This part closes the top of a welded steel pedestal and carries the drive of a turning table. Positions are from the table's axis, with +y to the rear.

- Pedestal walls: 530 mm square inside, corner radius 12.
- Drive plate above: 30 mm thick, held by eight M16 × 55 screws with 3 mm washers at (±240, ±165) and (±165, ±240), and located by two 12 mm dowels at (±240, −100).
- A gear case hangs through: 348 mm diameter on the axis, with a lobe 180 wide reaching y = 244. It is lowered in from above with its motor, which is 180 square, centred on y = 154, and has a power socket that reaches x = 112.
- Two brush cartridges, 62 mm diameter, pass at (±207.5, 110.3). Each is held from below by two M6 screws, 39 mm before and behind its centre.
- Three M12 sensors drop through on the 135° line, at radii 280, 308 and 336.
- Loads: 2,085 N m tilt, 6,000 N m torque in an emergency stop.
- The drive's seat must be flat after welding.
- 40 a year.

The screws decide the thickness. An M16 × 55 reaches 22 mm below the drive plate, so I make the plate 22 mm thick and tap it through. The torque puts only 6,000 / (8 × 0.291 m) = 2.6 kN sideways on each screw.

I laser cut the plate from 25 mm S235, which welds well. A plate 530 mm square has no play between the walls, which are bent and may come out a millimetre narrow. So I make it 528 mm square, 1 mm clear on each side, and the welds close that gap. Welding will pull it out of flat, so the seat is faced, down to the 22 mm, and the threads and dowel holes are finished, only afterwards.

The opening is 364 mm in diameter, 8 mm clear round the gear case. Its lobe is 250 wide, 13 mm clear of the motor's socket, and reaches y = 250, which leaves 6 mm behind the case but only 14 mm of plate toward the rear wall. The weld to the wall backs up that strip. The cartridge holes are 64 mm, 1 mm clear all round, and the sensor holes 14 mm.

The model, in CadQuery:

```python
"""Top plate."""

import math
import cadquery as cq

PEDESTAL = 550
WALL, WALL_BEND = 10, 12
TOP_T = 22
TOP_GAP = 1  # to each wall, as bent walls may stand narrow; the welds close it
TOP_OPENING, TOP_LOBE = 364, (250, 250)  # passes gear case and motor
ADAPTER_BOLT_AT = (240, 165)
ADAPTER_DOWEL = 12
ADAPTER_DOWEL_AT = (240, -100)
BRUSH_R = 235
BRUSH_ANGLE = 28
HOLDER_PCD = 78
HOLDER_WAY = 64
SWITCH_ANGLE = 135
SWITCH_RADII = (280, 308, 336)
SWITCH_LEAD_HOLE = 14


def polar(radius, angle):
    return (radius * math.cos(math.radians(angle)), radius * math.sin(math.radians(angle)))


def circle_of(diameter, count, start=0):
    return [polar(diameter / 2, start + 360 * k / count) for k in range(count)]


def four(x, y):
    return [(x, y), (-x, y), (-x, -y), (x, -y)]


TOP = PEDESTAL - 2 * (WALL + TOP_GAP)
ADAPTER_BOLTS = four(*ADAPTER_BOLT_AT) + four(*ADAPTER_BOLT_AT[::-1])
ADAPTER_DOWELS = [ADAPTER_DOWEL_AT, (-ADAPTER_DOWEL_AT[0], ADAPTER_DOWEL_AT[1])]
BRUSHES = [polar(BRUSH_R, a) for a in (BRUSH_ANGLE, 180 - BRUSH_ANGLE)]
HOLDER_HOLES = circle_of(HOLDER_PCD, 2, 90)
HOLDER_SCREWS = [(x + u, y + v) for x, y in BRUSHES for u, v in HOLDER_HOLES]
SWITCHES = [polar(r, SWITCH_ANGLE) for r in SWITCH_RADII]


def lobed(diameter, width, reach, radius, thickness):
    """A circle with a square lobe toward the motor, all corners rounded."""
    lobe = cq.Workplane("XY").box(width, reach, thickness, centered=(True, False, False))
    return (
        cq.Workplane("XY")
        .circle(diameter / 2)
        .extrude(thickness)
        .union(lobe)
        .edges("|Z")
        .filter(lambda e: e.Center().y > 1)
        .fillet(radius)
    )


def flat(width, height, thickness, radius):
    return (
        cq.Workplane("XY")
        .box(width, height, thickness, centered=(True, True, False))
        .edges("|Z")
        .fillet(radius)
    )


plate = (
    flat(TOP, TOP, TOP_T, WALL_BEND)
    .cut(lobed(TOP_OPENING, *TOP_LOBE, 15, TOP_T))
    .faces(">Z")
    .workplane(origin=(0, 0, 0))
    .pushPoints(ADAPTER_BOLTS)
    .hole(16)
    .pushPoints(ADAPTER_DOWELS)
    .hole(ADAPTER_DOWEL)
    .pushPoints(BRUSHES)
    .hole(HOLDER_WAY)
    .pushPoints(HOLDER_SCREWS)
    .hole(6)
    .pushPoints(SWITCHES)
    .hole(SWITCH_LEAD_HOLE)
)

result = plate
```
